A loose hand lever must stay with its switchgear, so it is stowed on the side of a sheet steel cover and pulled off by hand without tools. Its 10 mm round rod hangs upright with its axis 12 mm off the cover, and bends to the back at the top, alongside the cover. The cover offers two M3 threads, one above the other, 18 apart and 15 mm to the front of the rod's axis. The cabinet is indoors at up to 40 °C; 3,000 a year are needed.

A clip that is opened by hand for years has to spring without cracking, and it shouldn't scratch the rod. PA6 does both, and a mould makes back plate, arm and jaws in one piece.

The jaws are 1.8 thick round a bore of 9.94, so they grip the 10 mm rod lightly. Their mouth faces away from the cover and narrows to about 8.5. Each jaw springs about 0.75 as the rod snaps in, and flared lips lead it there.

The holder is 30 long, and the lever's bend rests on its upper end, so the grip needn't carry the weight. The plate is about 2.2 thick and reaches forward beside the jaws, where a driver gets at both screws.

The mould parts at mid-length, across the jaws, so the bore draws from both ends. A slide forms the flat back and the screw holes.

The model, in CadQuery:

```python
"""Lever holder.

The origin lies on the rod's axis at the holder's mid-length; x points away from the cover, y up and z to the front.
"""

import cadquery as cq

DRAFT = 0.6
RUN = 0.1  # added to the plate's thickness, since the draft thins it towards its ends
TIGHT = 0.03  # the bore's radius is so much smaller than the rod's
SIDES = (-1, 1)
CLEARANCE = {3: 3.4, 3.5: 3.9, 4: 4.5, 5: 5.5, 6: 6.6, 10: 11}
COVER_W = 466
HAND_ROD = 10
HAND_BEND = 15
HAND_AT = (245, 61, 142)
HOLDER_L, HOLDER_T, HOLDER_SCREW_Z = 30, 2.2, 15
HOLDER_JAW, HOLDER_MOUTH = 1.8, 7.2
HOLDER_Y = HAND_AT[1] - HAND_BEND - HOLDER_L / 2  # the lever hangs by its bend
HOLDER_BACK = COVER_W / 2 - HAND_AT[0]

HOLDER_SCREWS = [(HOLDER_Y + s * (HOLDER_L / 2 - 6), HAND_AT[2] + HOLDER_SCREW_Z) for s in SIDES]

wall, bore, mouth = HOLDER_BACK, HAND_ROD - 2 * TIGHT, HOLDER_MOUTH / 2
front, bottom, top = wall + HOLDER_T + RUN, -bore / 2 - 2, HOLDER_SCREW_Z + 5
plate = (
    cq.Sketch()
    .polygon([(wall - 1, bottom), (front, bottom), (front, top), (wall - 1, top), (wall - 1, bottom)])
    .vertices(">X")
    .fillet(0.5)
)
lead_in = [(0, -mouth), (8, -mouth - 2), (8, mouth + 2), (0, mouth)]

# One half, drafted from the middle towards its end
web = cq.Workplane("XZ").center(wall / 2, 0).rect(-wall, HOLDER_T).extrude(HOLDER_L / 2, taper=DRAFT)
jaw = cq.Workplane("XZ").circle(HAND_ROD / 2 + HOLDER_JAW).extrude(HOLDER_L / 2, taper=DRAFT)
half = (
    cq.Workplane("XZ")
    .placeSketch(plate)
    .extrude(HOLDER_L / 2, taper=DRAFT)
    .union(web)
    .union(jaw)
    # the inner corners where the web meets the plate and the jaw
    .edges(cq.selectors.BoxSelector((front - 1, -HOLDER_L / 2 + 1, -2), (-6, -1, 2)))
    .fillet(1)
    .cut(cq.Workplane("XZ").circle(bore / 2).extrude(HOLDER_L / 2, taper=-DRAFT))
    .cut(cq.Workplane("XZ").polyline(lead_in).close().extrude(HOLDER_L / 2, taper=-DRAFT))
)

back = cq.Workplane("YZ", origin=(wall, 0, 0))
holder = (
    half.mirror("XZ", union=True)
    .cut(back.rect(2 * HOLDER_L, 2 * HOLDER_L).extrude(-5))
    .cut(
        back.pushPoints([(y - HOLDER_Y, HOLDER_SCREW_Z) for y, _ in HOLDER_SCREWS])
        .circle(CLEARANCE[3] / 2)
        .extrude(HOLDER_T + 1)
    )
)

result = holder
```
